Please design the frame that holds a jointed lamp to the edge of a bench. Bench tops are 20 to 50 mm thick. An M8 x 1.25 screw comes up from below and presses on the underside with up to 1,200 N. Its full thread starts 4 mm behind the tip and is 49 mm long.

Outside, an upright steel tube of 25 mm diameter is welded to the frame's back, on the centreline. Its lower end lies 52 mm below the frame's top, and it needs at least 40 mm of flat to lie against. The lamp's arm puts up to 17.5 N m through that tube, tipping the frame sideways along the bench or forwards over it. The frame must not tip before that.

It is used in dry workshops and handled with oily hands. We need 3,000 a year.

I bend a C from one 32 mm strip of S355. The half width of 16 mm resists sideways tipping with 1,200 × 0.016 = 19 N m. The upper jaw reaches 57 mm and the screw sits at 37, so 20 mm of lever resist 24 N m forwards.

With 17.5 N m forwards the jaw's pressure moves 15 mm out, and the back bends under 1,200 × 49 = 58,800 N mm. At 6 mm thick its modulus is 192 mm³, so the stress is about 305 MPa against a yield of 355. Inside the tight bend it peaks higher, to be tested.

Outside height is 73 mm, which leaves 61 between the jaws.  The back has 51 mm of flat, which starts 11 mm below the top. The tube ends at 52, so it lies against 41 mm of it, just over the 40 it needs.

The blank is laser-cut and bent twice. The inside radius of 5 mm is less than the thickness, so the plate must be a cold-forming grade. It is tumbled, then painted after welding.

CAD program (FreeCAD, mm):

```python
"""Clamp frame. Its back lies on z = 0; the lower jaw is at +y."""

import FreeCAD as App
import Part
from FreeCAD import Vector
from math import sqrt

FRAME_H = 73
FRAME_W = 32
FRAME_T = 6
FRAME_R = 5
JAW_NOSE_R = 18
UPPER_JAW, LOWER_JAW = 57, 49
SCREW_D = 8
SCREW_AT = 37

JAW_NOSE = JAW_NOSE_R - sqrt(JAW_NOSE_R**2 - (FRAME_W / 2) ** 2)

outside = FRAME_H / 2
inside = outside - FRAME_T

profile = [
    (-outside, 0),
    (outside, 0),
    (outside, LOWER_JAW - JAW_NOSE),
    (inside, LOWER_JAW - JAW_NOSE),
    (inside, FRAME_T),
    (-inside, FRAME_T),
    (-inside, UPPER_JAW - JAW_NOSE),
    (-outside, UPPER_JAW - JAW_NOSE),
]
points = [Vector(-FRAME_W / 2, y, z) for y, z in profile]
part = Part.Face(Part.makePolygon(points + points[:1])).extrude(Vector(FRAME_W, 0, 0))

inner_corners = [
    e
    for e in part.Edges
    if abs(e.CenterOfMass.x) < 1 and FRAME_T / 2 < e.CenterOfMass.z < 2 * FRAME_T
]
part = part.makeFillet(FRAME_R, inner_corners)

outer_corners = [
    e
    for e in part.Edges
    if abs(e.CenterOfMass.x) < 1 and abs(e.CenterOfMass.z) < 1e-4
]
part = part.makeFillet(FRAME_R + FRAME_T, outer_corners)

for side, jaw in ((1, UPPER_JAW), (-1, LOWER_JAW)):
    y = -side * (FRAME_H - FRAME_T) / 2 - FRAME_T / 2
    start = Vector(-FRAME_W / 2, y, jaw - JAW_NOSE)
    end = Vector(FRAME_W / 2, y, jaw - JAW_NOSE)
    arc = Part.Arc(start, Vector(0, y, jaw), end).toShape()
    chord = Part.LineSegment(end, start).toShape()
    nose = Part.Face(Part.Wire([arc, chord])).extrude(Vector(0, FRAME_T, 0))
    part = part.fuse(nose)

screw_hole = Part.makeCylinder(SCREW_D / 2, FRAME_H, Vector(0, 0, SCREW_AT), Vector(0, 1, 0))

result = part.cut(screw_hole).removeSplitter()
Part.show(result)
```
